Part: the gear that opens and closes a two-finger gripper. It sits on a servo's horn and drives two racks, one on either side. Heights are from the horn's face.

- Horn: 20.5 mm across, pilot 8 mm, with M2 threads 2 mm deep on a 16 mm circle.
- Racks: printed nylon, module 1.5, 20°, pitch lines 13.5 mm from the axis, at heights from 14 to 21.5 mm.
- Travel: 28.5 mm a rack.
- The horn stands in a 22 mm hole in the palm's floor. Higher up, the palm's walls leave 14.6 mm round the axis, up to 13.5 mm.
- The fingers pass overhead at 22.1 mm.
- Torque: 0.5 N m lasting, 1.5 N m at stall, shared by both racks.
- It runs dry and should be quiet in a living room.
- Yearly need: 20.

The pitch radius of 13.5 mm and module 1.5 give 18 teeth, just enough to avoid undercut at 20°. I turn the blank from acetal bar and hob the teeth. Acetal runs dry and quietly against nylon, and a standard hob needs no tooling money.

At stall each rack takes 1.5 / 0.0135 / 2 = 56 N. On a tooth 7.5 mm wide that is about 56 / (7.5 x 1.5 x 0.31) = 16 MPa at the root, a quarter of what acetal bears.

The teeth fill the top 7.5 mm of a 21.5 mm piece. Below them is a 20.5 mm neck. It passes the hole in the palm, and it is thinner than the teeth's 23.25 mm root circle, so the hob runs out freely.

An 8.05 mm bore centres the gear on the pilot. Four M2 x 20 screws in close 2.1 mm holes drive it. Their heads lie in counterbores 3.5 mm deep, below the fingers, and their tips use the horn's full 2 mm.

CAD program (build123d, mm):

```python
"""Pinion."""

import math
from collections import namedtuple
from functools import cache
from build123d import *

PILOT_PLAY = 0.05
FIT = {2: 2.1, 2.5: 2.6}  # jig-drilled holes, by which a screw clocks a link and drives it in shear
Servo = namedtuple("Servo", "top tail w d corner horn_d horn_h pilot_d pcd screw flank_x flank_z face_x face_y socket_x")
SMALL = Servo(11.25, 35.25, 28.5, 34, 2.5, 20.5, 2, 8, 16, 2, (4, 28), 6, (-8, 32), 11, 16)
FORK_L = 29.5
TOOL_MID = FORK_L + SMALL.horn_h + SMALL.d / 2
GRIP_MID = TOOL_MID + SMALL.d
GRIP_FACE = GRIP_MID + SMALL.d / 2
MODULE = 1.5
TEETH = 18
BACKLASH = 0.15
GEAR_Z = 115.5
GEAR_W = 7.5
GEAR_SEAT = 119.5
PITCH_R, GEAR_TOP = MODULE * TEETH / 2, GEAR_Z + GEAR_W
PINION_BORE, PINION_HOLE, PINION_HEAD = SMALL.pilot_d + PILOT_PLAY, FIT[2], 4.1  # its screws fit closely and drive it
UP = (Align.CENTER, Align.CENTER, Align.MIN)
DOWN = (Align.CENTER, Align.CENTER, Align.MAX)
X, Y, Z = Vector(1, 0, 0), Vector(0, 1, 0), Vector(0, 0, 1)


def facing(point, way):
    """A place at the point whose z looks that way."""
    way = Vector(way)
    return Plane(origin=point, x_dir=Y if abs(way.X) > 0.5 else X, z_dir=way).location


def holes(points, way, d, depth):
    """Round holes that open toward 'way' at the points."""
    with Locations(*[facing(p, way) for p in points]):
        Cylinder(d / 2, depth, align=DOWN, mode=Mode.SUBTRACT)


def level(points, z):
    return [(x, y, z) for x, y in points]


def circle_of(pcd, angles=(45, 135, 225, 315)):
    return [(pcd / 2 * math.cos(math.radians(a)), pcd / 2 * math.sin(math.radians(a))) for a in angles]


def gear_outline(z):
    """Involute teeth of 20 degrees; one points along +x."""
    base, root, tip = PITCH_R * math.cos(math.radians(20)), PITCH_R - 1.25 * MODULE, PITCH_R + MODULE
    involute = lambda r: math.tan(a := math.acos(min(base / r, 1))) - a
    half = lambda r: (math.pi * MODULE / 2 - BACKLASH) / 2 / PITCH_R + involute(PITCH_R) - involute(r)
    spot = lambda r, a: (r * math.cos(a), r * math.sin(a))
    flank = (root, (root + tip) / 2, tip)
    with BuildSketch(Plane.XY.offset(z)) as face:
        with BuildLine():
            for k in range(TEETH):
                a, b = 2 * math.pi * k / TEETH, 2 * math.pi * (k + 1) / TEETH
                ThreePointArc(*[spot(r, a - half(r)) for r in flank])
                ThreePointArc(spot(tip, a - half(tip)), spot(tip, a), spot(tip, a + half(tip)))
                ThreePointArc(*[spot(r, a + half(r)) for r in flank[::-1]])
                ThreePointArc(spot(root, a + half(root)), spot(root, (a + b) / 2), spot(root, b - half(root)))
        make_face()
    return face.sketch


GRIP_HORN = GRIP_FACE + SMALL.horn_h


@cache
def make_pinion():
    """It stands on the horn at z = 0."""
    top = GEAR_TOP - GRIP_HORN
    with BuildPart() as pinion:
        Cylinder(SMALL.horn_d / 2, top, align=UP)
        extrude(gear_outline(top - GEAR_W), GEAR_W)
        holes([(0, 0, top)], Z, PINION_BORE, top)
        holes(level(circle_of(SMALL.pcd), top), Z, PINION_HOLE, top)
        holes(level(circle_of(SMALL.pcd), top), Z, PINION_HEAD, top + GRIP_HORN - GEAR_SEAT)
    return pinion.part


result = make_pinion()
```
